- Covers the controls of a ball launcher in transit. Opened by 90°, it stands out level as a small shelf.
- The opening is 572 x 348 mm, in a flat frame 34 mm wide. Shut, the door's back lies in the plane of the frame's front.
- Hinge: the pivot axis runs crosswise, 18 mm above the opening's lower edge and 10 mm behind the door's back. A hinge strip, 20 mm high, lies behind the door at that height, with M4 threads 225 mm either side of the middle.
- Two folding stays, their feet 249 mm either side of the middle and 206 mm above the pivot, hold the open door.
- Someone leans on the free edge with 50 N.
- It must open with one cold finger, and must not fall through the opening.
- 800 a year; weather on both sides.

A flat leaf of 568 x 341 mm fills the opening with about 2 mm at the sides and top. It is cut from 1.5 mm 5052 and powder coated black. The stays hold the open leaf only near its ends, so leaning on the middle of the free edge bends it most between them, across 498 mm. If the 122 mm beyond the stays took this alone, it would see 50 x 498 / 4 / 46 = 135 MPa, still under the 160 MPa or so at which 5052-H32 yields.

The lower edge needs care, because it swings inward as the door opens. It ends 13 mm below the pivot axis. Its outer corner then sweeps a radius of √(11.5² + 13²) = 17.4 mm, just inside the 18 mm to the opening's edge.

Two tabs, 79 mm high, reach over the frame at the sides and stop the shut door. Each lies flat for about 9 mm, then bends outward by 30°, so that its end stands some 8 mm off the frame and a fingertip gets behind it.

Only two 4.5 mm holes go through the leaf, for the hinge strip. The stays' feet are bonded on, which keeps the front clean and leaves no other holes for water.

The part in CadQuery (millimetres):

```python
"""Door, drawn lying down: y is up the shut door, and z points out of its front. z = 0 is its back, and y = 0 lies
166 above the pivot axis. Its two tabs rest on the frame."""

from math import cos, radians, sin, tan
import cadquery as cq

THIN = 1.5
BEND_R = {1.5: 1.5, 2: 2, 3: 4}  # inside radius by thickness
CLEAR = {3: 3.4, 4: 4.5, 5: 5.5, 6: 6.6}  # clearance holes by thread
BOX_Y = (-87, -37)
DOOR_X, DOOR_Z, DOOR_TAB_X, DOOR_TAB_Z = 284, (-179, 162), 310, (-139, -60)
DOOR_LIFT_X, DOOR_LIFT = 296, 30  # the tabs' ends are bent out for a fingertip
DOOR_PIVOT = (BOX_Y[0] + 10, -166)
DOOR_SCREW_X = 225
SIDES = (-1, 1)

low, high = DOOR_TAB_Z
angle = radians(DOOR_LIFT)
rise = (DOOR_TAB_X - DOOR_LIFT_X) * tan(angle)
setback = (BEND_R[THIN] + THIN) * tan(angle / 2)
bend_start = DOOR_LIFT_X - setback
bend_end = (DOOR_LIFT_X + setback * cos(angle), setback * sin(angle))
dx, dz = -THIN * sin(angle), THIN * cos(angle)  # through the bent sheet, from back to front

plate = (
    cq.Workplane("XY", origin=(0, sum(DOOR_Z) / 2, 0))
    .rect(2 * DOOR_X, DOOR_Z[1] - DOOR_Z[0])
    .extrude(THIN)
    .edges("|Z")
    .fillet(2)
)

tab = (
    cq.Workplane("XZ", origin=(0, high, 0))
    .moveTo(0, 0)
    .lineTo(bend_start, 0)
    .tangentArcPoint(bend_end, relative=False)
    .lineTo(DOOR_TAB_X, rise)
    .lineTo(DOOR_TAB_X + dx, rise + dz)
    .lineTo(bend_end[0] + dx, bend_end[1] + dz)
    .tangentArcPoint((bend_start, THIN), relative=False)
    .lineTo(0, THIN)
    .close()
    .extrude(high - low)
    .faces(">X")
    .edges("not |Y")
    .fillet(5)
)

screw_holes = (
    cq.Workplane("XY")
    .pushPoints([(s * DOOR_SCREW_X, DOOR_PIVOT[1]) for s in SIDES])
    .circle(CLEAR[4] / 2)
    .extrude(THIN)
)

result = plate.union(tab).union(tab.mirror("YZ")).cut(screw_holes)
```
